A fan rotor's steel cup has to be fixed square to its shaft, 500,000 times a year. Datum: the outer face of the cup's floor, z into the cup.

The floor is 1.2 mm thick with a 6 mm hole. Cooling holes in it begin at radius 5.25 and must stay open. The shaft is 2.99 mm across, starts at z -0.6 and is held by a press fit. A preload spring, 4 mm outside with 0.4 mm wire, bears on this part at z 5 with 4.5 N, rising to 5.9 N.

A fixed tube with an 8 mm bore starts at z 6, and the rotor can move 1 mm towards it. The motor's torque does not pass through here. The speed is 17,500 rpm, with 0.6 N of unbalance. The joint to the cup must be permanent and add no loose piece.

A thin floor cannot hold a 3 mm shaft square, so the bush gives it 5.6 mm of bore. It is turned and reamed in one chucking from brass C260, which bears the cold work of riveting.

The 2.97 mm bore grips the shaft by 0.02 mm, and a 0.15 mm chamfer at its inner end leads the shaft in. A 9 mm flange, 1.5 mm thick, lies flat on the floor and sets the cup square; at radius 4.5 it clears the cooling holes.

The spigot is riveted with the shaft already in place, so the bore cannot close. It swells to fill the 6 mm hole and ends in a 7 mm head, 0.6 mm high, flush with the shaft's end.

On the other side a 6 mm nose reaches z 5 and seats the spring. It is narrow enough to stay clear of the tube's 8 mm bore.

The model, in CadQuery:

```python
"""Bush. Its origin is where the spigot leaves the cup. Before riveting, the head's metal is a longer spigot."""

import cadquery as cq

CUP_T = 1.2
BUSH_D, BUSH_HEAD_D, BUSH_HEAD, BUSH_FLANGE_D, BUSH_FLANGE, BUSH_NOSE, BUSH_BORE, BUSH_CHAMFER = 6, 7, 0.6, 9, 1.5, 2.3, 2.97, 0.15
BUSH_SPIGOT_D = 5.97  # as turned; riveting swells it to fill the cup's hole
riveted = True

hole, spigot, head, bore, flange = BUSH_D / 2, BUSH_SPIGOT_D / 2, BUSH_HEAD_D / 2, BUSH_BORE / 2, CUP_T + BUSH_FLANGE
tail = (BUSH_HEAD * (head**2 - bore**2) + CUP_T * (hole**2 - spigot**2)) / (spigot**2 - bore**2)
end = [(bore, -BUSH_HEAD), (head, -BUSH_HEAD), (head, 0), (hole, 0), (hole, CUP_T)] if riveted else [(bore, -tail), (spigot, -tail), (spigot, CUP_T)]
top = flange + BUSH_NOSE
bush = (
    cq.Workplane("XZ")
    .polyline([
        *end,
        (BUSH_FLANGE_D / 2, CUP_T),
        (BUSH_FLANGE_D / 2, flange),
        (hole, flange),
        (hole, top),
        (bore + BUSH_CHAMFER, top),
        (bore, top - BUSH_CHAMFER),
    ])
    .close()
    .revolve(360, (0, 0, 0), (0, 1, 0))
)

result = bush
```
